A plastic cap covers the electronics in a robot joint, and dust and splashed water must stay out.

- The cap sits on the end of a round barrel, 150 mm outside and 143 mm inside, cut off at a slope of 13°.
- With its four M3 screws tight, a rebate in the cap leaves 2 mm between its floor and the barrel's rim, measured square to the rim. The rebate's outer wall follows the barrel's outside.
- The cap is thin and must not be bent by the sealing force.
- IP54, 0 to 50 °C. The cap comes off for service.
- Yearly need: 3,000.

A round barrel cut at 13° has an elliptical rim, so the gasket is a flat elliptical ring: 149.4 mm across the short way and 149.4 / cos 13° = 153.3 mm the long way. A circular ring would cover only about 1.3 mm of the rim at the high and low sides.

I choose closed-cell EPDM foam. It seals at a light squeeze, so four small screws and a thin cap are enough, where solid rubber would push the cap up between them. At 3 mm thick it is pressed to the rebate's 2 mm, a squeeze of one third, which also evens out small errors in cap and rim.

The ring is 3.2 mm wide. It lies fully on the 3.5 mm wall and stays 0.3 mm inside the barrel's outer edge. The shape is flat with one thickness, so a steel-rule die cuts it from sheet in one stroke.

CAD program (FreeCAD, mm):

```python
"""Large cap gasket."""

import FreeCAD as App
import Part
from FreeCAD import Vector
from math import cos, radians

r = 75  # barrel and side port
slope = 13  # of the cap's rim, degrees
GASKET = 3
GASKET_WIDTH = 3.2
GASKET_INSET = 0.3
gasket_r = r - GASKET_INSET


def elliptic_disc(r):
    ellipse = Part.Ellipse(Vector(0, 0, 0), r / cos(radians(slope)), r)
    return Part.Face(Part.Wire(ellipse.toShape())).extrude(Vector(0, 0, GASKET))


gasket = elliptic_disc(gasket_r).cut(elliptic_disc(gasket_r - GASKET_WIDTH))

result = gasket
Part.show(result)
```
